At the tail of a quadcopter, two video aerials need a holder that survives landings. Datum: midway between the two rear standoffs, on the lower deck's top face; y to the rear, z up, in mm.

- Standoffs at x = ±9.5, 25 tall: 6 across for 4 at each end, 5 between. Other fittings fill them above z = 18, and the upper deck presses the pile down.
- The ground is at z = -6.15. The lower deck ends at y = 5.2, the upper at 5.8 with a central notch about 11.5 wide.
- Aerial necks are 7 to 8 across. Leads come from the front with 3.5 plugs already fitted.
- One aerial points steeply up and back, the other within 10 degrees of level. Necks sit at least 20 behind the datum and 40 apart.
- With the upper deck off, it must fit and come off without tools.
- The craft weighs 0.7 kg and often lands tail first.
- 1,000 a year.

A holder that is struck at most landings should fold and spring back, so it is moulded in TPU. Two sleeves with 5.8 mm bores stretch over the 6 mm collars, and three ribs in each press on the 5 mm waist. They are 18.3 mm tall, so the pile above squeezes them by up to 0.3 mm.

Two prongs, 49.5 mm long from their common root, rise at 47 degrees and dip at 10.5. That puts the socket mouths about 47 mm apart. The lower socket is turned up 14 degrees, so its aerial points 3.5 degrees above level. Its head clears the ground by only 0.3 mm and has to bend up on contact.

Fitted plugs cannot be threaded through a small hole, so a slot through the hub leads to 3.6 mm channels, open along the underside of each prong. The channel runs on as a slit in the 6 mm socket, which opens over a 7 to 8 mm neck and grips it. The slit also lets the moulding strip off its core.

The part in FreeCAD (millimetres):

```python
"""Antenna mount. The origin lies 86 mm ahead of the brief's datum, at the same height: the rear standoffs are at y = 86."""

import math

import FreeCAD as App
import Part
from FreeCAD import Vector

LONG_POST = 25
POST_D = 6
POST_WAIST_D = 5
POST_COLLAR = 4
POST_TAPER = 0.8
TAIL_POST = (9.5, 86)
LEAD_IN = 0.3
SLEEVE_R, RIB_R = POST_D / 2 - 0.1, POST_WAIST_D / 2 - 0.1  # each bore grips the standoff's collar, and its ribs the waist
SLEEVE_RIBS, SLEEVE_RIB_W = 3, 1.2
STACK_SQUEEZE = 0.3  # of this mount and the two fittings above it together, by the upper deck
CAGE_TAIL_T = 2.5
HOLDER_T = 4.5
HOLDER_Z = LONG_POST - CAGE_TAIL_T - HOLDER_T  # above the deck
MOUNT_H, SLEEVE_D = HOLDER_Z + STACK_SQUEEZE, 9.6
PRONG_ROOT, PRONG_ANGLES = (82, 9.6), (47, -10.5)  # the lower prong folds up when it meets the ground
PRONG_START, PRONG_NECK, PRONG_FLARE, PRONG_L = 4.5, 35.5, 4.5, 49.5  # along each prong from the root
PRONG_SECTION, PRONG_R = (6, 10.4), 1.3
HEAD_BULGE_D, HEAD_RIDGE, HEAD_CHAMFER = 10.2, 1.3, 0.6
HEAD_BOX, HEAD_BOX_STEP = (8, 9.5), 1.5  # width, and reach toward the other prong; it ends short of the mouth
CHANNEL_W = 3.6  # passes a standard 3.5 mm MMCX plug; it is open on each prong's underside
HUB_SLOT_Y = 92.4  # the leads come through the hub as far as the fork
ANTENNA_SOCKET_D, ANTENNA_SOCKET_L, SOCKET_LEAD_IN = 6, 8.5, 0.6  # slit by the channel, it grips a standard 7 to 8 mm antenna neck
SOCKET_TILTS = (0, 14)  # from each prong's line: the lower antenna points up, clear of the ground


def pair(at, sy=1):
    return [(at[0], sy * at[1]), (-at[0], sy * at[1])]


def yz_face(profile, x=0):
    """A face across x. The profile is (y, z)."""
    points = [Vector(x, y, z) for y, z in profile]
    return Part.Face(Part.makePolygon(points + points[:1]))


def yz_prism(profile, width):
    """The profile, extruded to the width and centred on x = 0."""
    return yz_face(profile, -width / 2).extrude(Vector(width, 0, 0))


def yz_turned(profile):
    """The profile, revolved about z."""
    return yz_face(profile).revolve(Vector(0, 0, 0), Vector(0, 0, 1), 360)


def sleeve_ribs(profile):
    """Ribs in a sleeve's bore, which press on the standoff's waist. The profile is (radius, height)."""
    rib = yz_prism(profile, SLEEVE_RIB_W)
    return [rib.rotated(Vector(0, 0, 0), Vector(0, 0, 1), i * 360 / SLEEVE_RIBS) for i in range(SLEEVE_RIBS)]


def prong_planes():
    """Upper and lower prong: z runs along each, and y toward the other."""
    return [App.Placement(Vector(0, *PRONG_ROOT),
                          App.Rotation(Vector(1, 0, 0), angle - 90) * App.Rotation(Vector(0, 0, 1), turn))
            for turn, angle in zip((0, 180), PRONG_ANGLES)]


def prong_body():
    """A flat stem, and a head: a round swelling for the socket, a ridge on the outer side and a box on the inner."""
    head, bulge, (width, depth) = PRONG_NECK + PRONG_FLARE, HEAD_BULGE_D / 2, PRONG_SECTION
    (box_w, box_reach), box_end = HEAD_BOX, PRONG_L - HEAD_BOX_STEP

    box = yz_prism([(0, PRONG_NECK), (box_reach - PRONG_FLARE, PRONG_NECK), (box_reach, head),
                    (box_reach, box_end), (0, box_end)], box_w)
    box = box.makeFillet(PRONG_R, [edge for edge in box.Edges
                                   if abs(edge.CenterOfMass.x) > 1 and edge.CenterOfMass.y > depth / 2])
    # the box's sides flare out from the stem
    slope = (box_w - width) / PRONG_FLARE
    tip, top = head - box_w / 2 / slope, PRONG_L
    half_top = (top - tip) * slope
    flare = Part.Face(Part.makePolygon([Vector(0, -1, tip), Vector(half_top, -1, top),
                                        Vector(-half_top, -1, top), Vector(0, -1, tip)]))
    box = box.common(flare.extrude(Vector(0, box_reach + 2, 0)))

    prong = yz_prism([(depth / 2, PRONG_START), (depth / 2, head), (0, PRONG_L), (-depth / 2 - HEAD_RIDGE, PRONG_L),
                      (-depth / 2 - HEAD_RIDGE, head), (-depth / 2, PRONG_NECK), (-depth / 2, PRONG_START)], width)
    prong = prong.makeFillet(PRONG_R, [edge for edge in prong.Edges
                                       if abs(edge.CenterOfMass.x) > 1 and abs(edge.CenterOfMass.y) > depth / 2 - 0.1])
    prong = prong.fuse(box).removeSplitter()
    swelling = yz_turned([(0, PRONG_NECK - 1), (width / 2 - 0.5, PRONG_NECK - 1), (bulge, head - 0.5),
                          (bulge, PRONG_L - HEAD_CHAMFER), (bulge - HEAD_CHAMFER, PRONG_L), (0, PRONG_L)])
    return prong.fuse(swelling).removeSplitter()


def antenna_socket(tilt):
    """The room for an antenna's neck, tilted away from the channel's open side, which is at +y."""
    socket, half = ANTENNA_SOCKET_D / 2, ANTENNA_SOCKET_L / 2
    room = yz_turned([(0, -half), (socket, -half), (socket, half - 2 * SOCKET_LEAD_IN), (socket + SOCKET_LEAD_IN, half),
                      (socket + SOCKET_LEAD_IN, half + 2), (0, half + 2)])
    place = App.Placement(Vector(0, 0, PRONG_L - half), App.Rotation(Vector(1, 0, 0), tilt))
    return room.transformed(place.toMatrix())


def lead_channel(start, end, reach):
    """The lead's channel along a prong, round at the bottom and open at +y."""
    r = CHANNEL_W / 2
    sides = [Vector(r, 0, start), Vector(r, reach, start), Vector(-r, reach, start), Vector(-r, 0, start)]
    arc = Part.Arc(sides[-1], Vector(0, -r, start), sides[0]).toShape()
    return Part.Face(Part.Wire(Part.makePolygon(sides).Edges + [arc])).extrude(Vector(0, 0, end - start))


def lead_ways():
    """The upper prong's way, the slot through the hub that leads to both, and the lower prong's channel and socket."""
    upper, lower = prong_planes()
    lower = lower * App.Placement(Vector(0, 0, 0), App.Rotation(Vector(0, 0, 1), 180))  # y points down, to the open side

    # the upper channel stays shallow below the head, clear of the lower prong, and runs on as the socket's slit
    slit = Part.makeBox(CHANNEL_W, HEAD_BOX[1], PRONG_L - PRONG_NECK + 1, Vector(-CHANNEL_W / 2, 0, PRONG_NECK - 1))
    upper_way = lead_channel(-SLEEVE_D, PRONG_L, PRONG_SECTION[1] / 2).fuse(slit).removeSplitter()
    upper_way = upper_way.fuse(antenna_socket(SOCKET_TILTS[0])).removeSplitter()

    (root_y, root_z), rise = PRONG_ROOT, math.tan(math.radians(PRONG_ANGLES[0]))
    slot = yz_prism([(root_y - root_z / rise, 0), (HUB_SLOT_Y, 0),
                     (HUB_SLOT_Y, root_z + (HUB_SLOT_Y - root_y) * rise)], CHANNEL_W)

    lower_channel = lead_channel(PRONG_START, PRONG_L + 1, HEAD_BOX[1])
    lower_socket = antenna_socket(SOCKET_TILTS[1])
    return [upper_way.transformed(upper.toMatrix()), slot,
            lower_channel.transformed(lower.toMatrix()), lower_socket.transformed(lower.toMatrix())]


def hub():
    """The two sleeves and the web between them, as one slot-shaped block."""
    (x, y), r = TAIL_POST, SLEEVE_D / 2
    outline = Part.Wire([
        Part.LineSegment(Vector(-x, y - r, 0), Vector(x, y - r, 0)).toShape(),
        Part.Arc(Vector(x, y - r, 0), Vector(x + r, y, 0), Vector(x, y + r, 0)).toShape(),
        Part.LineSegment(Vector(x, y + r, 0), Vector(-x, y + r, 0)).toShape(),
        Part.Arc(Vector(-x, y + r, 0), Vector(-x - r, y, 0), Vector(-x, y - r, 0)).toShape(),
    ])
    return Part.Face(outline).extrude(Vector(0, 0, MOUNT_H))


prongs, ways = [prong_body().transformed(plane.toMatrix()) for plane in prong_planes()], lead_ways()
ribs = sleeve_ribs([(POST_D / 2, POST_COLLAR), (POST_D / 2, MOUNT_H), (RIB_R, MOUNT_H), (RIB_R, POST_COLLAR + POST_TAPER)])

mount = hub()
for x, y in pair(TAIL_POST):
    at = Vector(x, y, 0)
    mount = mount.cut(Part.makeCylinder(SLEEVE_R, MOUNT_H, at))
    mount = mount.cut(Part.makeCone(SLEEVE_R + LEAD_IN, SLEEVE_R, LEAD_IN, at))
    mount = mount.multiFuse([rib.translated(at) for rib in ribs]).removeSplitter()
for prong in prongs:
    mount = mount.fuse(prong).removeSplitter()
for way in ways:
    mount = mount.cut(way).removeSplitter()

result = mount
Part.show(result)
```
